This part ends the downward stroke of a robot's tool shaft and catches the grease that the turning ball screw nut throws off.

Datum: the top of the nut bearing's fixed flange, 54 mm across with two flats 48 mm apart. Six 3.4 mm holes on a 48 mm circle lead to M3 threads below. Four are for screws; the other two take hexagon standoffs, 5.5 mm across flats, that stand on your part and hold the cover. The turning nut is 32.5 mm across and rises 19 mm. The shaft is 16 mm, and slides and turns through the middle.

A urethane buffer ring, 16.2 × 27 mm, comes down with the shaft to 59 mm at the end of the stroke. The stop must meet it 4 mm further down. The stalled drive and payload press with 365 N. 600 a year.

The stop height follows directly: 59 − 4 = 55 mm.

The lower part is a skirt, 41 mm outside and 34.5 mm inside, which clears the turning nut by 1 mm all round and by 2 mm above. It closes in over the nut, so thrown grease stays inside. Its outside leaves 3.5 mm to the screw circle, enough for M3 heads and the standoffs.

Above it a tube of 28 mm with a 20 mm bore runs up to the buffer, clear of the shaft by 2 mm. The load puts 365 / 302 = 1.2 MPa on that tube, so aluminium is ample.

The foot is 2.5 mm thick and copies the flange's two flats and six holes. All the rest is round, so the part is turned from 6061-T6 bar, and only flats and holes need the mill. Black anodising finishes it.

CAD program (build123d, mm):

```python
"""Stop sleeve. Stands on the screw nut's flange, catches its grease and stops the upper buffer."""

import math
from build123d import *

CLEAR = {3: 3.4, 4: 4.5, 5: 5.5, 6: 6.6}
LEAD_IN = 0.5


def ring(diameter, count, start=0):
    """Places on a bolt circle."""
    return [(diameter / 2 * math.cos(a), diameter / 2 * math.sin(a)) for a in (math.radians(start + 360 * k / count) for k in range(count))]


NUT_FLANGE = 54
NUT_FLATS = 48
NUT_CORE = 32.5
NUT_HOLES = ring(48, 6, 30)
SLEEVE_H, SLEEVE_FOOT, SLEEVE_D, SLEEVE_BORE, SKIRT_D, SKIRT_H = 55, 2.5, 28, 20, 41, 25  # the upper buffer's stop
UP = (Align.CENTER, Align.CENTER, Align.MIN)
DOWN = (Align.CENTER, Align.CENTER, Align.MAX)


def section(*points):
    """A half section (radius, height), to be revolved about z."""
    with BuildSketch(Plane.XZ) as half:
        Polygon(*points, align=None)
    return half.sketch


def at(places, z):
    return [(x, y, z) for x, y in places]


def drilled(d, depth):
    Cylinder(d / 2, depth, align=DOWN, mode=Mode.SUBTRACT)


SLEEVE_OUTSIDE = [(NUT_FLANGE / 2, 0), (NUT_FLANGE / 2, SLEEVE_FOOT), (SKIRT_D / 2, SLEEVE_FOOT), (SKIRT_D / 2, SKIRT_H - 2), (SKIRT_D / 2 - 2, SKIRT_H), (SLEEVE_D / 2, SKIRT_H),
                  (SLEEVE_D / 2, SLEEVE_H - LEAD_IN), (SLEEVE_D / 2 - LEAD_IN, SLEEVE_H)]
SLEEVE_INSIDE = [(SLEEVE_BORE / 2, SLEEVE_H), (SLEEVE_BORE / 2, SKIRT_H - 4), (NUT_CORE / 2 + 1, SKIRT_H - 4), (NUT_CORE / 2 + 1, LEAD_IN), (NUT_CORE / 2 + 1 + LEAD_IN, 0)]

with BuildPart() as sleeve:
    revolve(section(*SLEEVE_OUTSIDE, *SLEEVE_INSIDE), Axis.Z)
    Box(NUT_FLATS, 2 * NUT_FLANGE, SLEEVE_H, align=UP, mode=Mode.INTERSECT)
    with Locations(*at(NUT_HOLES, SLEEVE_FOOT)):
        drilled(CLEAR[3], SLEEVE_FOOT)

result = sleeve.part
```
